Requirements for the part that fixes an encoder's glass disc to a servo motor's shaft. The datum is the shoulder on the shaft where the part seats.

- Shaft: 4.98 mm across for 10.1 mm beyond the shoulder. The shoulder is flat out to 5.7 mm across.
- Disc: 20 mm across, 10.3 mm bore, 1 mm thick, underside 1.5 mm from the shoulder. It is bonded, after being centred on the turning shaft, so it needs some sideways play.
- Light passes through the disc from 6.3 mm radius outward and must not be shaded.
- The light comes from a fixed LED under the disc. Its lens is 4 mm across, centred 8.3 mm from the shaft's axis, and reaches 0.7 mm above the shoulder. The lens's top edge is rounded to a 1.9 mm radius, almost a full dome. The LED has 0.05 mm of play each way in its moulded seat.
- A fixed circuit board with an 11.5 mm hole lies from 4.2 to 5.4 mm. A fixed guard with an 11 mm bore starts at 6.2 mm.
- Up to 5000 rpm, starting and stopping all day. The disc must not slip or tilt.
- One a motor, 100,000 a year.

The disc must run flat, so the bore and the disc's seat are turned in one holding from 6061-T6 bar. Aluminium keeps the inertia small.

A flange 1.5 mm thick sets the disc's height directly from the shaft's shoulder. It is 12.4 mm across, which gives the adhesive a ring about 1 mm wide and ends at a 6.2 mm radius, just inside the light. The boss above it is 10 mm across. This leaves the disc 0.15 mm all round for centring and clears both board and guard. A small relief at the flange's root keeps a tool radius from lifting the disc.

The flange's rim also clears the LED's lens, which is at its full width only up to 1.2 mm below the shoulder. The centre of its rounding lies at that height, 8.2 mm from the shaft's axis and so 2 mm outside the rim. That leaves √(2² + 1.2²) − 1.9 = 0.43 mm, of which the LED's play can take 0.05 mm.

Two M2 set screws, a quarter turn apart, hold the hub on the shaft. They sit 7.7 mm above the shoulder, beyond the board. The wall there is 2.5 mm, as long as the screws, so nothing sticks out.

The model, in FreeCAD:

```python
"""Encoder hub. A relief at the root of the flange lets the disc lie flat."""

import math

import FreeCAD as App
import Part
from FreeCAD import Vector

LEAD_IN = 0.3
HUB_D, HUB_BORE, HUB_L, HUB_FLANGE_D, HUB_FLANGE_T, HUB_RELIEF_W, HUB_RELIEF_H = 10, 5, 10, 12.4, 1.5, 0.6, 0.2
SET_SCREW_D = 2
SET_SCREW_AT = 7.7
SET_SCREW_ANGLES = (90, 180)


def half_section(*points):
    """A closed outline of (radius, z) points, ready to revolve about z."""
    outline = [Vector(r, 0, z) for r, z in points]
    return Part.Face(Part.makePolygon(outline + outline[:1]))


bore, boss, root, relief = HUB_BORE / 2, HUB_D / 2, HUB_D / 2 - HUB_RELIEF_H, HUB_FLANGE_T + HUB_RELIEF_W
hub = half_section(
    (bore, LEAD_IN / 2), (bore + LEAD_IN / 2, 0), (HUB_FLANGE_D / 2, 0), (HUB_FLANGE_D / 2, HUB_FLANGE_T), (root, HUB_FLANGE_T), (root, relief), (boss, relief),
    (boss, HUB_L - LEAD_IN), (boss - LEAD_IN, HUB_L), (bore, HUB_L)).revolve(Vector(0, 0, 0), Vector(0, 0, 1), 360)
for a in SET_SCREW_ANGLES:
    direction = Vector(math.cos(math.radians(a)), math.sin(math.radians(a)), 0)
    hub = hub.cut(Part.makeCylinder(SET_SCREW_D / 2, HUB_D, Vector(0, 0, SET_SCREW_AT), direction))

result = hub
Part.show(result)
```
